The control piston of a hydraulic pump slides in a bore that opens to the outside, and this part closes that opening and stops the piston at full stroke, 14 mm in from the port's face, where the piston's flat 13 mm end meets it. The port is threaded M30 x 1.5 to a depth of 15.5 mm, and its mouth is a sealing cone 31.8 mm wide and 2.4 mm deep, at 15° to the axis, for an O-ring of 27.3 x 2.2 mm; the flat face around it is clear to 40 mm across. Oil at 250 bar acts over the whole mouth, mud and weather reach the outside, a mechanic must be able to remove it with a hand tool, and 3,000 are needed a year.

The pressure pushes outward with 25 MPa × 794 mm² = 19.9 kN, and the inner end has to stand at a set depth. That length is why I make this plug rather than buy one. It is turned from 11SMnPb30 bar, which cuts cleanly, and painted.

The stud ends 14 mm below the head. About 10 mm of its thread engages; counting half of that length as metal, the load shears it at some 44 MPa. Under the head, a neck 27.8 mm across and 3 mm long holds the O-ring against the port's cone.

The head is 34 mm across, so it covers the 31.8 mm mouth and seats on the flat face. It is 6 mm high and tapers to 29 mm. A hexagon socket, 12.1 mm across flats for a 12 mm key, is milled 8 mm deep with 1 mm corner radii. It leaves 12 mm of solid steel against the pressure.

The model, in CadQuery:

```python
"""Control plug. Its end is the stop for full stroke."""

import math
import cadquery as cq

M30 = (30, 1.5, 14, 27.8, 3)  # d, pitch, stud, neck, neck_l
CONTROL_HEAD, CONTROL_KEY = (34, 6, 2.5), (12.1, 8, 1)  # across, high, taper; flats, depth, corners

d, pitch, stud, neck, neck_l = M30
head, high, edge = CONTROL_HEAD
flats, depth, corner = CONTROL_KEY
r, end = d / 2, -stud

plug_profile = [
    (0, high),
    (head / 2 - edge, high),
    (head / 2, high - min(2 * edge, high - 1)),
    (head / 2, 0),
    (neck / 2, 0),
    (neck / 2, -neck_l),
    (r, -neck_l),
    (r, end + pitch / 2),
    (r - pitch / 2, end),
    (0, end),
]

piece = cq.Workplane("XZ").polyline(plug_profile).close().revolve(360, (0, 0), (0, 1))

key = (
    cq.Workplane("XY", origin=(0, 0, high))
    .polygon(6, flats / math.cos(math.pi / 6))
    .extrude(-depth)
    .edges("|Z")
    .fillet(corner)  # round corners
)

result = piece.cut(key)
```
